A garden light's head tilts 90 degrees on a ball that also lets three 1.5 mm leads through, bent no tighter than 4.5 mm. The ball enters a 12.2 mm steel bore stem first, is pressed with 430 N into a seat of 6.05 mm radius, and its neck runs in a slot 8.1 mm wide that ends 4.5 mm from the ball's centre both ways. From that centre along the stem, the head's back is at 10 mm with a 9.05 mm socket to 17.5, then an M8 x 1 thread to 24 and a locking stack to 30.8; a 1.5 mm O-ring seals in the socket, and a rubber boot (5.4 mm mouth, 2 mm deep, then a 6.8 mm hollow) closes the end. A hand presses with 100 N at 66 mm, rain reaches the ball, and 8,000 a year are needed.

Ball, neck and stem are one piece, turned from hard-drawn nickel silver, which rubs dry on steel without seizing. The neck is 9 mm across, so it meets both slot ends exactly 90 degrees apart. Two flats, 8 mm apart, run in the 8.1 mm slot and keep the head from spinning.

A 5 mm bore comes up the stem and fans out through the ball from the back to one side, round a throat of 4 mm inner radius. A lead thus bends at 4.75 mm or more.

The thread's relief, 6.7 mm across and 2.2 mm wide, doubles as the O-ring's groove: 1.175 mm of gap squeezes the ring 22%. It is also the weakest section. If the socket took none of the load, 100 N at 51 mm would give 250 MPa there, hence the hard bar. The end carries a 6.2 mm nose with a 6.8 mm barb for the boot.

CAD program (OpenSCAD, mm):

```openscad
// Knuckle. Origin at the ball's centre, stem along +z; the opening for the leads fans from -z to +x.

$fn = 96;

PLAY = 0.1;
// bore for the leads, and the boots' seats
WIRE_WAY = 5;
NOSE_D = 6.2;
NOSE_L = 4;
BARB_D = 6.8;
BARB_L = 1.5;
SLEEVE_BORE = 12.2;
BALL_D = SLEEVE_BORE - PLAY;
NECK_D = 9;
NECK_FLATS = 8;
HEAD_Z = 10;
SOCKET = 5;  // the neck goes on into the head
STEM_D = 8;
STEM_L = 22;
// the thread's relief holds an O-ring
STEM_GROOVE_D = 6.7;
STEM_GROOVE_W = 2.2;
CABLE_BEND = 6.5;  // radius of the leads' way through the ball
NECK_Z = sqrt(pow(BALL_D, 2) - pow(NECK_D, 2)) / 2;

shoulder = HEAD_Z + SOCKET;
end = HEAD_Z + STEM_L;
thread_start = shoulder + STEM_GROOVE_W;
eps = 0.01;

// The barbed end of a thread, which a boot grips.
module make_nose() {
    rotate_extrude()
        polygon([
            [0, -eps],
            [NOSE_D / 2, -eps],
            [NOSE_D / 2, NOSE_L - BARB_L],
            [BARB_D / 2, NOSE_L - BARB_L],
            [NOSE_D / 2, NOSE_L],
            [0, NOSE_L]
        ]);
}

module knuckle() {
    rotate_extrude()
        polygon([
            for (a = [-90 : 360 / $fn : acos(NECK_D / BALL_D)]) BALL_D / 2 * [cos(a), sin(a)],
            [NECK_D / 2, NECK_Z],
            [NECK_D / 2, shoulder],
            [STEM_GROOVE_D / 2, shoulder],
            [STEM_GROOVE_D / 2, thread_start],
            [STEM_D / 2, thread_start],
            [STEM_D / 2, end - (STEM_D - NOSE_D) / 2],
            [NOSE_D / 2, end],
            [0, end]
        ]);
    translate([0, 0, end]) make_nose();
}

// flats that run in the slot
module flats() {
    for (side = [-1, 1])
        translate([-NECK_D / 2, side * (NECK_FLATS / 2 + 1) - 1, NECK_Z])
            cube([NECK_D, 2, shoulder - NECK_Z + eps]);
}

// the leads bend round a smooth throat
module opening() {
    intersection() {
        translate([CABLE_BEND, 0, CABLE_BEND])
            rotate([90, 0, 0])
                rotate(180)
                    rotate_extrude(angle = 90)
                        translate([CABLE_BEND, 0]) {
                            circle(d = WIRE_WAY);
                            translate([0, -WIRE_WAY / 2]) square([BALL_D, WIRE_WAY]);
                        }
        translate([0, -BALL_D / 2, -2 * BALL_D])
            cube([BALL_D, BALL_D, 3 * BALL_D]);
    }
}

module bore() {
    cylinder(d = WIRE_WAY, h = 4 * end, center = true);
}

difference() {
    knuckle();
    flats();
    opening();
    bore();
}
```
